- Job: takes the push of a clutch fork and passes it to a release bearing that can slide sideways on it.
- Datum: the flat face towards the bearing, and the guide tube's axis. Heights run towards the fork.
- Bearing: its seat, 28 mm mean radius, presses on the datum face and shifts 1 mm any way.
- Fork: 59 mm wide over two tips, 39 mm opening, tips 10 mm high. They press 27 mm either side of the axis, 1.5 kN each, at a height of 0.9 to 1.9 mm. They are hard steel and rub.
- The plate must follow the fork back and not turn against it.
- A plastic guide sleeve, 31.2 mm bore and 36.7 mm outside, is fixed in the middle. It must not turn, or come out under 270 N towards the bearing.
- Room: 38 mm radius, 19 mm height.
- 300,000 a year, -40 to 120 °C.

The fork's load decides the sheet. With the bearing shifted 1 mm, its seat lies 2 mm outside the fork's pressure. An ear 17.4 mm wide and 1.5 mm thick then sees 1,500 × 2 / 6.5 = 460 MPa. Case-hardened 16MnCr5 carries this, and its skin resists the rubbing tips.

A progressive die forms the plate from one sheet, and the collar's notches are broached afterwards:
- Two ears turn up beside the fork, with 59.3 mm of flat between their bends. If the fork's sides are straight, they stop the plate after about 10° of turning.
- Each ear ends in a 4.4 mm wide hook, 11 mm above the fork face. It reaches 1.4 mm over the tip and brings the plate back.
- The bends have a 2.25 mm inside radius, one and a half thicknesses, to avoid cracks.
- A drawn collar, 33.4 mm in bore and 2.5 mm high, is buried in the sleeve's plastic. Two notches, 4 mm wide, key it against turning.

The ear roots have 5 mm radii.

CAD program (CadQuery, mm):

```python
"""Carrier plate. The datum face towards the bearing lies at Z = 20.6, and Z runs towards the fork."""

import cadquery as cq

OUTER_REAR = 20
COVER_T = 0.6
PLATE_D, PLATE_FLATS, PLATE_T = 57.5, 45.4, 1.5
EAR_SPAN, EAR_W, EAR_ROOT_R = 66.8, 17.4, 5
HOOK_W, HOOK_ROOT_R = 4.4, 1
HOOK_REACH = 5.3  # the die needs a leg of one thickness beyond the bend
EAR_H, FORK_ROOM = 7.5, 11  # heights of the ears' shoulders and of the room under the hooks
CORNER_R = 0.8
BEND_R = 1.5 * PLATE_T  # ears and hooks: this steel cracks in a tighter bend
COLLAR_BORE, COLLAR_H, NOTCH_W, NOTCH_H = 33.4, 2.5, 4, 1.5
FORK_W = EAR_SPAN - 2 * (PLATE_T + BEND_R)  # the flat between the ears takes a fork up to this wide
PLATE_Z = OUTER_REAR + COVER_T
FORK_Z = PLATE_Z + PLATE_T
SLEEVE_D = 36.7


def plate_outline(length):
    """The disc with its four reliefs, and the ears laid out flat to that length."""
    base = cq.Workplane("XY", origin=(0, 0, PLATE_Z))
    disc = (
        base.circle(PLATE_D / 2).extrude(PLATE_T)
        .intersect(base.rect(PLATE_FLATS, PLATE_D + 1).extrude(PLATE_T))
        .edges("|Z").fillet(CORNER_R)
    )
    ear_roots = cq.selectors.BoxSelector(
        (-PLATE_D / 2, -EAR_W / 2 - 0.1, PLATE_Z), (PLATE_D / 2, EAR_W / 2 + 0.1, FORK_Z)
    )
    return (
        disc.union(base.rect(length, EAR_W).extrude(PLATE_T))
        .edges("|Z").edges(ear_roots).fillet(EAR_ROOT_R)
    )


outside, hook_top = EAR_SPAN / 2, FORK_Z + FORK_ROOM + PLATE_T
bend_start = FORK_W / 2

# The upturned end flanks the fork's tip, and the hook reaches over it
side = (
    cq.Workplane("XZ")
    .polyline([
        (bend_start - 1, PLATE_Z), (outside, PLATE_Z), (outside, hook_top), (outside - HOOK_REACH, hook_top),
        (outside - HOOK_REACH, hook_top - PLATE_T), (outside - PLATE_T, hook_top - PLATE_T),
        (outside - PLATE_T, FORK_Z), (bend_start - 1, FORK_Z),
    ])
    .close()
    .extrude(EAR_W / 2, both=True)
    .edges("|Y").edges(">>X[-2]").fillet(BEND_R)
    .edges("|Y").edges(">X").fillet(BEND_R + PLATE_T)
)

# Shoulders beside the hook
hook_roots = cq.selectors.BoxSelector(
    (0, -HOOK_W, FORK_Z), (outside, HOOK_W, FORK_Z + EAR_H + 0.1)
)
front = (
    cq.Workplane("YZ")
    .rect(EAR_W, FORK_Z + EAR_H, centered=(True, False))
    .extrude(outside)
    .union(cq.Workplane("YZ").rect(HOOK_W, hook_top + 1, centered=(True, False)).extrude(outside))
    .edges("|X").edges(hook_roots).fillet(HOOK_ROOT_R)
)
ear = side.intersect(front).edges("|Z").edges("<X").fillet(CORNER_R)

plate = plate_outline(FORK_W).union(ear).union(ear.rotate((0, 0, 0), (0, 0, 1), 180))

# Drawn collar, half as thick as the sheet
plate = plate.union(
    cq.Workplane("XY", origin=(0, 0, FORK_Z)).circle((COLLAR_BORE + PLATE_T) / 2).extrude(COLLAR_H)
).cut(
    cq.Workplane("XY", origin=(0, 0, PLATE_Z)).circle(COLLAR_BORE / 2).extrude(PLATE_T + COLLAR_H)
)

# Two notches key the sleeve
plate = plate.cut(
    cq.Workplane("XY", origin=(0, 0, FORK_Z + COLLAR_H)).rect(SLEEVE_D, NOTCH_W).extrude(-NOTCH_H)
)

result = plate
```
